- Holds a small motor and a rotor shaft in mesh, inside one arm of a toy aircraft.
- Datum: the rotor axis, z 0 being 1 mm above the shell posts that carry the part; u outward along the arm.
- Posts at z −1: screws of 1.7 mm at u −11.5, 7.2 each side; a pin 1.6 dia at u −20.4.
- Motor: 8.5 dia, 20 long, at u −12.6, front face down at z −3.2. It carries a pinion 5.0 dia and is put in from above. It gives off 1.3 W.
- Shaft: runs in two bearings 5 dia and 2.5 wide, with outer faces at z 13 and z −4.2.
- The teeth of a gearwheel turn below z −5.6.
- The shell's opening round the shaft is 7.6 dia at z 13.
- Lift 0.65 N, tooth force 0.7 N.
- 400,000 a year.

The gear centres of 12.6 mm matter most, so both bores belong in one piece. I use nylon with 30 % glass: it stays stiff beside a warm motor and shrinks little.

A 1 mm flange joins a tower 7.2 mm across at its top to a round motor socket, with a rib between them. The bearings press into 4.95 mm seats at the two ends of the tower, as far apart as its 17.2 mm allows, because the gearwheel hangs below the lower one.

The socket grips the lowest 4 mm of the can, 0.08 mm tight, and then widens with its draft. Above the grip, two windows 5 mm wide leave the metal open to the air. The hole in its floor is 5.6 mm, so the pinion passes through already mounted on the motor.

A close hole on the pin and two screw ears place the carrier on its posts.

The model, in CadQuery:

```python
"""Motor carrier."""

import math
import cadquery as cq

WALL = 1
BOSS_DRAFT = 0.6
DRAFT = 1
DECK_TOP = 13
CLEAR = 1.9
MODULE = 0.4
PINION_TEETH = 10
GEAR_TEETH = 53
CENTRES = MODULE * (PINION_TEETH + GEAR_TEETH) / 2
MOTOR_D = 8.5
MOTOR_Z = -3.2
BEARING_D = 5
BEARING_W = 2.5
TIGHT, BEARING_TIGHT = 0.08, 0.05  # interference of a moulded seat, on the diameter
CARRIER_Z, TOWER_R, SOCKET_TOP = MOTOR_Z - WALL, 3.6, 6
MOTOR_GRIP, SOCKET_WINDOW = 4, 5
EAR_U, EAR_V, DOWEL_U, DOWEL_D = -11.5, 7.2, -20.4, 1.6  # from the rotor axis


def tan(degrees):
    return math.tan(math.radians(degrees))


def post(radius, root, tip, draft=BOSS_DRAFT, x=0):
    """A round boss or cored hole along z: that radius at its tip, wider by the draft at its root."""
    wide = radius + abs(tip - root) * tan(draft)
    return (
        cq.Workplane("XZ")
        .polyline([(0, root), (wide, root), (radius, tip), (0, tip)])
        .close()
        .revolve(360, (0, 0, 0), (0, 1, 0))
        .translate((x, 0, 0))
    )


def lead_in(radius, mouth, way, size=0.3, x=0):
    """The chamfer at the mouth of a hole that goes up (1) or down (-1) from there."""
    return post(radius - 0.1, mouth, mouth + way * (size + 0.1), 45, x)


def make_motor_carrier():
    ears = [(EAR_U, EAR_V), (EAR_U, -EAR_V)]
    plate = cq.Workplane("XY", origin=(0, 0, -WALL))
    carrier = (
        plate.polyline([
            (0, -TOWER_R + 0.4), (0, TOWER_R - 0.4),
            (EAR_U + 1.2, EAR_V + 1.2), (EAR_U - 1.6, EAR_V),
            (DOWEL_U, 1.6), (DOWEL_U, -1.6),
            (EAR_U - 1.6, -EAR_V), (EAR_U + 1.2, -EAR_V - 1.2),
        ])
        .close()
        .extrude(WALL)
        .pushPoints(ears + [(DOWEL_U, 0)])
        .circle(1.85)
        .extrude(WALL)
    )
    carrier = (
        carrier
        .union(post(TOWER_R, -WALL, DECK_TOP))
        .union(post(TOWER_R, -WALL, CARRIER_Z, DRAFT))
        .union(post(MOTOR_D / 2 + 1.1, -WALL, SOCKET_TOP, x=-CENTRES))
        .union(post(MOTOR_D / 2 + 1, -WALL, CARRIER_Z, DRAFT, x=-CENTRES))
    )
    rib_height = SOCKET_TOP - 0.5
    grown = rib_height * tan(BOSS_DRAFT)
    rib = (
        cq.Workplane("XY", origin=(0.7 - CENTRES / 2, 0, 0))
        .rect(4.6 + 2 * grown, 1 + 2 * grown)
        .extrude(rib_height, taper=BOSS_DRAFT)
    )
    carrier = carrier.union(rib)

    # Bearing seats
    carrier = carrier.cut(post(BEARING_D / 2 - 0.6, DECK_TOP, CARRIER_Z))
    for mouth, way in ((DECK_TOP, -1), (CARRIER_Z, 1)):
        carrier = (
            carrier
            .cut(post((BEARING_D - BEARING_TIGHT) / 2, mouth, mouth + way * BEARING_W, 0))
            .cut(lead_in(BEARING_D / 2 - 0.1, mouth, way))
        )

    # Motor socket: it grips at its foot, and above that two windows lay the can open to the air
    grip_top = MOTOR_Z + MOTOR_GRIP
    window_height = SOCKET_TOP - (grip_top + 0.2)
    grown = window_height * tan(3)
    windows = (
        cq.Workplane("XY", origin=(-CENTRES, 0, grip_top + 0.2))
        .rect(SOCKET_WINDOW, 2 * MOTOR_D)
        .workplane(offset=window_height)
        .rect(SOCKET_WINDOW + 2 * grown, 2 * MOTOR_D + 2 * grown)
        .loft(ruled=True)
    )
    carrier = (
        carrier
        .cut(post((MOTOR_D - TIGHT) / 2, grip_top, MOTOR_Z, 0, x=-CENTRES))
        .cut(post((MOTOR_D - TIGHT) / 2, SOCKET_TOP, grip_top, x=-CENTRES))
        .cut(windows)
        .cut(lead_in(MOTOR_D / 2, SOCKET_TOP, -1, x=-CENTRES))
        .cut(post(2.8, MOTOR_Z, CARRIER_Z, 0, x=-CENTRES))
    )
    return (
        carrier
        .cut(cq.Workplane("XY", origin=(0, 0, -WALL)).pushPoints(ears).circle(CLEAR / 2).extrude(WALL))
        .cut(post(DOWEL_D / 2 + 0.05, 0, -WALL, 0, x=DOWEL_U))
    )


result = make_motor_carrier()
```
